Between the lower end of a robot's vertical arm and the block that carries its wrist sits a spacer, and this is it. The arm is a 40 mm square profile with four M5 threads, 28 mm square and 17 mm deep. The block below is 60 x 40 mm and 20 mm thick; M5 x 45 screws come up through it with their heads sunk 5.5 mm. Two wrist plates, 8 mm thick and 60 mm wide, lie against the block's long sides with their top edges level with its top. The lift cylinder pulls upward on one of them with 200 N, and that thrust should pass straight into this part. A bundle of hoses, 11 mm thick, runs down the middle. The need is 300 a year.

Two things fix this plate: the screws and the wrist plates' top edges.

A 45 mm screw spends 14.5 mm in the block. With 15 mm of spacer, 15.5 mm is left for the arm's thread: three diameters of grip, and it doesn't touch the bottom at 17 mm.

The wrist plates' outer faces are 56 mm apart, so I make the spacer 62 x 56 mm. It covers both top edges but for a sliver at the rounded corners, and the lifting thrust goes up through contact, not through the screws in the block's sides. At 200 N, 15 mm of aluminium doesn't notice it.

The outline is a plain rectangle with 4 mm corners, so it's laser-cut from 6061 plate. The four 5.5 mm holes and the 14 mm hole for the hoses are drilled. It isn't painted, so the faces stay flat where they clamp.

CAD program (build123d, mm):

```python
"""Arm collar. Of the product arm."""

from build123d import *

PX = (1, 0, 0)
PY = (0, 1, 0)
UP = (0, 0, 1)
SIDES = (-1, 1)
CLEAR = {3: 3.4, 4: 4.5, 5: 5.5, 6: 6.6, 8: 9, 10: 11, 12: 13.5}
ARM_PORTS = [(14 * s, 14 * t) for s in SIDES for t in SIDES]
LOOM_HOLE = 14
FOOT_T, COLLAR_X, COLLAR_Y = 15, 31, 28


def at(point, way=UP, x=None):
    return Location(Plane(point, x_dir=x or (PY if way[0] else PX), z_dir=way))


def outline(corners, plane=Plane.XY):
    """A sketch through corners (a, b) or (a, b, radius)."""
    turning = sum(p[0] * q[1] - q[0] * p[1] for p, q in zip(corners, corners[1:] + corners[:1]))
    corners = corners if turning > 0 else corners[::-1]
    with BuildSketch() as sketch:
        Polygon(*[c[:2] for c in corners], align=None)
        for a, b, radius in (c for c in corners if len(c) > 2):
            fillet(sketch.vertices().sort_by_distance((a, b, 0))[0], radius)
    return plane * sketch.sketch


def rectangle(a0, a1, b0, b1, radius=0, plane=Plane.XY):
    return outline([(a, b, radius) if radius else (a, b) for a, b in ((a0, b0), (a1, b0), (a1, b1), (a0, b1))], plane)


def hole(points, way, d, depth):
    """Holes into a face that looks toward way."""
    with Locations(*[at(p, way) for p in points]):
        Cylinder(d / 2, depth, align=(Align.CENTER, Align.CENTER, Align.MAX), mode=Mode.SUBTRACT)


def level(points, z):
    return [(x, y, z) for x, y in points]


def arm_holes():
    hole(level(ARM_PORTS, FOOT_T), UP, CLEAR[5], FOOT_T)
    hole([(0, 0, FOOT_T)], UP, LOOM_HOLE, FOOT_T)


with BuildPart() as part:
    extrude(rectangle(-COLLAR_X, COLLAR_X, -COLLAR_Y, COLLAR_Y, 4), FOOT_T)
    arm_holes()

result = part.part
```
